A clear polycarbonate ring round a robot's wrist shows the arm's state, and its upper joint has to keep out splashes and paint mist. The ring's flat top, about 81.3 mm inside and 86.3 mm outside, faces the shoulder of an aluminium flange, which runs from 81 to 86 mm in diameter. Screws draw the flange down metal to metal elsewhere, so the gap here stays at 1 mm, give or take the moulding's tolerance. Whatever fills it must also hold the ring down without cracking it, and stay in place while the flange is lowered on. One thousand a year.

The gap is fixed by metal, so the seal must adapt to it and press only lightly. Closed-cell foam does both: a 1.5 mm sheet closes to 1 mm, squeezed by a third, and still seals if the moulded ring comes out a little thin. Solid rubber squeezed that far would load the polycarbonate much harder.

The shape is a plain ring, 81.2 mm inside and 86 mm outside. That leaves 0.1 mm a side round the flange's 81 mm land and ends flush with its shoulder, so no foam shows beyond the rim.

The sheet is self-adhesive and is stuck to the clear ring first, which keeps a band only 2.4 mm wide from slipping as the flange comes down. A steel-rule die cuts it; the tool is cheap enough for 1,000 a year.

The part in FreeCAD (millimetres):

```python
"""Light gasket."""

import FreeCAD as App
import Part
from FreeCAD import Vector

R = 43
FOAM_T = 1.5
LIGHT_BORE = R - 2.5

outer = Part.makeCylinder(R, FOAM_T)
inner = Part.makeCylinder(LIGHT_BORE + 0.1, FOAM_T)

result = outer.cut(inner)
Part.show(result)
```
